In a test socket's lid, a floating pad hangs on a cross pin. The pin passes through the lid's two side webs, each bored 2.0 mm from 12.2 to 20.7 mm out from the middle. From there a 3.2 mm wide mouth opens to the side face, 21.4 mm out. The pad's two lugs lie between the webs, from 9 to 12.1 mm out, with slots 2.1 mm high in which the pin must stay free.

At worst the pad pushes up with 45 N, half on each lug. The pin goes in from the right after the pad is in place, stays for the life of the lid, and must not stand out of the sides, where fingers hold it. 3,000 a year are needed.

A plain pin would slide out of its 2.0 mm bores, and rings would stand out at the sides. So one end is knurled to 2.08 mm over about 7 mm, and its crests bite into the resin of the right-hand web. The rest is a smooth 2 mm, which slides through that web and both lugs by hand; only the last 6.5 mm or so has to be pressed.

The pin is 42.5 mm long, so its ends stop in the mouths about 0.2 mm inside the lid's faces. Both ends have 0.2 mm chamfers to find the bores.

Strength is no concern, because the lugs sit close to the webs: 22.5 N x 1.65 mm / 0.785 mm³ = 47 MPa. It is turned from stainless steel 420.

The part in build123d (millimetres):

```python
"""Pad pin."""

from build123d import *

SHAFT_D = 2
SHAFT_CHAMFER = 0.2
PAD_PIN_L = 42.5
KNURL_D = 2.08
KNURL_L = 7
ON_Z = (Align.CENTER, Align.CENTER, Align.MIN)

with BuildPart() as pin:
    Cylinder(SHAFT_D / 2, PAD_PIN_L)
    chamfer(pin.edges().filter_by(GeomType.CIRCLE), SHAFT_CHAMFER)
    with Locations((0, 0, PAD_PIN_L / 2 - KNURL_L)):  # the knurl as a plain band
        Cylinder(KNURL_D / 2, KNURL_L - SHAFT_CHAMFER, align=ON_Z)

result = pin.part
```
